Removable straps hold the battery compartment of a small robot shut and tie its servos together. Each strap end or crossing needs an anchor, eight a year in all, that a hand can open and close many times without tools. The anchors sit on flat plastic: the 40 by 32 mm side of a servo, a battery holder's end face 38 mm wide and only 13 mm high, and a cover 38 mm wide. The straps are loop tape, 20 and 25 mm wide. The worst load is 9.5 N along the surface, at a servo.

Self-adhesive hook tape does both jobs: it sticks to the plastic and grips the loop straps. One size for all eight places saves sorting, so the tightest places set it.

The pad is 12 mm one way, to fit the 13 mm high end face, and 25 mm the other, to match the wider strap. That gives 300 mm² of grip. At 9.5 N the shear is 9.5 / 300 ≈ 0.03 MPa, and the pull runs along the hooks, where they hold best. Peeling from one end still opens the strap by hand.

The tape is 2 mm thick. Corners are rounded to 1 mm so that a strap pulled off does not lift a sharp corner of the adhesive. The pads are laser-cut from the roll.

CAD program (OpenSCAD, mm):

```openscad
// Strap pad. Self-adhesive hook tape, from which the straps peel.

$fn = 96;

battery_strap_w = 25;
pad = [battery_strap_w, 12, 2];
corner_r = 1;

module patch(length, width, thickness) {
    linear_extrude(thickness)
        offset(r = corner_r)
            square([length - 2 * corner_r, width - 2 * corner_r], center = true);
}

patch(pad[0], pad[1], pad[2]);
```
